A thumb wheel sets the dose of a hand-held dispenser. It needs nine positions, 25° apart, with end stops and a click of 20 to 60 N·mm.

Datum: the wheel's axis and its mid-plane.
- Bearing: a bore behind the wheel, 4.1 mm at 2 mm from the mid-plane, narrowing to 3.95 mm at 9 mm.
- Axial room: faces at 2.25 mm in front and 2 mm behind.
- Follower: a 3.4 mm pin straight below the axis, its tip 0.4 mm behind the mid-plane. The wheel moves it from 9.3 to 5.3 mm off the axis, 0.5 mm per click, against about 2 N pulling it away from the axis.
- Detent: a 3.5 mm ball straight above the axis at 13.5 mm, pushed forward with 2.2 to 3.6 N.
- Handle: 30 mm wide, open at both sides. The room for the rim is a V, even about the mid-plane: 6 mm thick at a radius of 14.8 mm, narrowing to 0.6 mm at 17.8 mm.
- Window: in front, centred 9 mm above the axis.

Make 20,000 a year.

Spiral, notches and axle all slide on something, so the wheel is moulded in acetal as one piece. At 33 mm across it stands 1.5 mm out of each side of the handle, and 56 flutes give grip.

The back face does the work. A spiral groove 3.6 mm wide and 1.8 mm deep moves the pin, and its closed ends are the stops. Outside it lie nine V notches with 27° flanks. They are 5.5 mm wide at a spacing of 5.9 mm, so the ball nearly always has a slope under it and the wheel seldom rests between settings. At 3.6 N the flank alone gives 3.6 × 0.51 × 13.5 = 25 N·mm; friction adds to that.

The disc is 4 mm thick, which leaves about 2 mm under the groove. The axle tapers from 4 to 3.86 mm to follow its bore. On the front, bars mark whole settings and dots half ones; numerals are still missing.

CAD program (CadQuery, mm):

```python
"""Setting wheel."""

from math import cos, radians, sin, tan
import cadquery as cq

WHEEL_D = 33
WHEEL_T = 4
FLUTES = 56
MARK_R = 9
SETTINGS = 9
CLICK = 25
AXLE_D, CAM_R, CAM_PIN_D, CAM_DEPTH = 4, 7.3, 3.4, 1.8
DETENT_R, BALL_D, NOTCH_W, NOTCH_FLANK = 13.5, 3.5, 5.5, 27
PITCH = 0.5
TURN = CLICK * (SETTINGS - 1) / 2
NOTCH_DEPTH = NOTCH_W / 2 * tan(radians(NOTCH_FLANK))


def level(y):
    """The plane at y, with x across and z up; it looks toward the front."""
    return cq.Workplane("XZ", origin=(0, y, 0))


def spiral_point(a):
    """The point of the cam's spiral at a degrees."""
    radius = CAM_R - 0.08 + PITCH * a / CLICK
    return cq.Vector(radius * sin(radians(a)), -radius * cos(radians(a)), 0)


def beside(u, distance):
    """The point at u along the spiral, moved sideways to its left."""
    return path.positionAt(u) + cq.Vector(0, 0, 1).cross(path.tangentAt(u)) * distance


r, t = WHEEL_D / 2, WHEEL_T / 2
path = cq.Edge.makeSpline([spiral_point(CLICK * k - TURN) for k in range(SETTINGS)])

# the notches nearly meet, so the ball nearly always has a slope under it
notch = (
    cq.Workplane("XY", origin=(0, 0, DETENT_R))
    .polyline([(0, t - NOTCH_DEPTH), (NOTCH_W / 2, t), (-NOTCH_W / 2, t)])
    .close()
    .extrude(BALL_D / 2 - 0.05, both=True)
)

wheel = (
    cq.Workplane("XY")
    .polyline([
        (1, -t), (r - 1.1, -t), (r, -0.8), (r, 0.8), (r - 1.1, t),
        (AXLE_D / 2, t), (AXLE_D / 2 - 0.07, t + 6.5), (0.9, t + 6.5),
    ])
    .close()
    .revolve(360, (0, 0, 0), (0, 1, 0))
)
flutes = level(0).polarArray(r + 0.1, 0, 360, FLUTES).circle(0.65).extrude(t, both=True)
wheel = wheel.cut(flutes)

# the spiral moves the follower's pin, which is sprung against its outer flank, by 0.5 mm a click
half = CAM_PIN_D / 2 + 0.1
inner, outer = ([beside(k / 16, side * half) for k in range(17)] for side in (1, -1))
cam = (
    level(t)
    .spline(inner)
    .threePointArc(path.positionAt(1) + path.tangentAt(1) * half, outer[-1])
    .spline(outer[::-1])
    .threePointArc(path.positionAt(0) - path.tangentAt(0) * half, inner[0])
    .close()
    .extrude(CAM_DEPTH)
)
wheel = wheel.cut(cam)

for k in range(SETTINGS):
    wheel = wheel.cut(notch.rotate((0, 0, 0), (0, 1, 0), CLICK * k - TURN))

bars = (
    level(-t)
    .polarArray(MARK_R, 90 - TURN, 2 * CLICK, SETTINGS // 2 + 1, fill=False)
    .slot2D(3.6, 1)
    .extrude(-0.3)
)
dots = (
    level(-t)
    .polarArray(MARK_R - 0.5, 90 - TURN + CLICK, 2 * CLICK, SETTINGS // 2, fill=False)
    .circle(0.55)
    .extrude(-0.3)
)
wheel = wheel.cut(bars).cut(dots)

result = wheel
```
